One half of a knee hinge for a leg exerciser is needed, the half on the calf's near side. 600 a year.

From the hinge axis: the calf tube, 20 mm outside with a 1.8 mm wall, starts 27 mm away and is permanently joined. Along the axis, the halves part at a 1 mm bush flange; where they lie side by side, yours may fill from 0.5 to 12 mm beside the middle of that flange, on the side away from the leg. Both tubes are centred on that middle. The bush is 12 mm outside. The other half is shaped alike on its side and ends in a 23 mm tube.

The hinge must stop hard at 7° past straight and at 135° of bend. For that, the other half carries a 5 mm hardened pin, 11.8 mm from the axis, which reaches 4 mm past the flange's middle. The pin lies on the middle line of the 23 mm tube, on that tube's side of the axis. Seen from outside the frame, with the calf tube pointing down, the 23 mm tube folds to the right. Sideways the frame bends the hinge with 21 N m. Fingers and bedding come near.

At 135° the two shanks lie only 45° apart. Round barrels 23 mm thick would collide: 20 mm from the axis each has just 8.3 mm to its side. So the neck is waisted to about 13 mm, but only in the plane of folding. Along the pin it keeps its width, because the 21 N m act there; with about 230 mm³ left, that is roughly 90 MPa in S355.

The blank is turned as a 16 mm radius ball on a shank, which gives a smooth outside, and then milled to a slice 11.5 mm thick. A 2 mm root radius and 4 mm radii in the waist spare the neck sharp corners.

The stop is a curved groove in the inner face, 5.4 mm wide and 4 deep, whose ends meet the pin at the two limits. A 12 mm bore takes the bush. A 16.3 mm spigot, 14 long, centres the calf tube for welding.

The model, in CadQuery:

```python
"""Calf knuckle."""

import math
import cadquery as cq

LEAD_IN = 0.5

KNEE_STOP = (-7, 135)
KNEE_BUSH = (10, 12, 12, 18)
BUSH_FLANGE_T = 1  # of the knee's bush
SPIGOT_L = 14
SPIGOT_PLAY = 0.1
CALF_D = 20
THIGH_D = 23
TUBE_WALL = 1.8
BAR_START = 27
KNUCKLE_R, KNUCKLE_T, KNUCKLE_CUT, KNUCKLE_ROOT, BARREL_END = 16, 12, 17, 2, 20
NECK_CORNER, NECK_R, NECK_END = (5.5, -17.5), 4, 26.5  # the neck is waisted only in the plane in which the knee folds, and keeps its width along the pin
STOP_PIN = 5
STOP_R = 11.8
STOP_GROOVE = 5.4
STOP_GROOVE_DEEP = 4


def seat(body, plane, d):
    """A bore with a lead-in."""
    return body.copyWorkplane(cq.Workplane(plane)).cskHole(d, d + 2 * LEAD_IN, 90)


def spigot(d, wall, shoulder, play=SPIGOT_PLAY):
    """The end of a turned piece that goes into a tube."""
    r = d / 2 - wall - play / 2
    return [(d / 2, -shoulder), (r, -shoulder), (r, LEAD_IN - shoulder - SPIGOT_L), (r - LEAD_IN, -shoulder - SPIGOT_L), (0, -shoulder - SPIGOT_L)]


def neck_flank(bar_d):
    """One side of the neck, seen along the pin: from beside the ball in to its corner, and out past the bar."""
    y, z = NECK_CORNER
    return [
        (y + KNUCKLE_R / 2, z + KNUCKLE_R / 2),
        (y, z),
        (y + (bar_d / 2 - y) * 1.2, z + (-NECK_END - z) * 1.2),
    ]


def knuckle(bar_d):
    """Half of a knee hinge: a slice of a ball on the side of +x, with its shank going down."""
    # A ball on a barrel.
    r = THIGH_D / 2
    body = (
        cq.Workplane("XZ")
        .moveTo(0, KNUCKLE_R)
        .threePointArc((KNUCKLE_R, 0), (r, -math.sqrt(KNUCKLE_R**2 - r**2)))
        .lineTo(r, -BARREL_END)
        .polyline(spigot(bar_d, TUBE_WALL, BAR_START), includeCurrent=True)
        .close()
        .revolve(360, (0, 0), (0, 1))
    )
    cheek = (
        cq.Workplane("XZ")
        .center(BUSH_FLANGE_T / 2 - KNUCKLE_R, 1.5 * KNUCKLE_R - KNUCKLE_CUT)
        .rect(2 * KNUCKLE_R, 3 * KNUCKLE_R)
        .extrude(2 * KNUCKLE_R, both=True)
        .edges("|Y")
        .fillet(KNUCKLE_ROOT)
    )
    outside = (
        cq.Workplane("XY")
        .box(KNUCKLE_R, 2 * KNUCKLE_R, 2 * KNUCKLE_R, centered=(False, True, True))
        .translate((KNUCKLE_T, 0, 0))
    )
    neck = (
        cq.Workplane("YZ")
        .polyline(neck_flank(bar_d))
        .close()
        .extrude(KNUCKLE_R, both=True)
        .edges("<Y")
        .fillet(NECK_R)
    )
    return body.cut(cheek).cut(outside).cut(neck).cut(neck.mirror("XZ"))


def stop_groove(side):
    """The stop pin's way across the calf knuckle's cheek."""
    play = math.degrees((STOP_GROOVE - STOP_PIN) / 2 / STOP_R)
    start, end = sorted((90 + side * (KNEE_STOP[0] + play), 90 + side * (KNEE_STOP[1] - play)))
    middle = (start + end) / 2
    inner, outer = STOP_R - STOP_GROOVE / 2, STOP_R + STOP_GROOVE / 2

    def polar(r, angle):
        return (r * math.cos(math.radians(angle)), r * math.sin(math.radians(angle)))

    return (
        cq.Workplane("YZ", origin=(BUSH_FLANGE_T / 2, 0, 0))
        .moveTo(*polar(inner, start))
        .threePointArc(polar(inner, middle), polar(inner, end))
        .tangentArcPoint(polar(outer, end), relative=False)
        .threePointArc(polar(outer, middle), polar(outer, start))
        .tangentArcPoint(polar(inner, start), relative=False)
        .close()
        .extrude(STOP_GROOVE_DEEP)
    )


NEAR = -1
side = NEAR

half = knuckle(CALF_D)
half = seat(half, cq.Plane(origin=(BUSH_FLANGE_T / 2, 0, 0), xDir=(0, 1, 0), normal=(-1, 0, 0)), KNEE_BUSH[1])
half = half.cut(stop_groove(side))

result = half
```
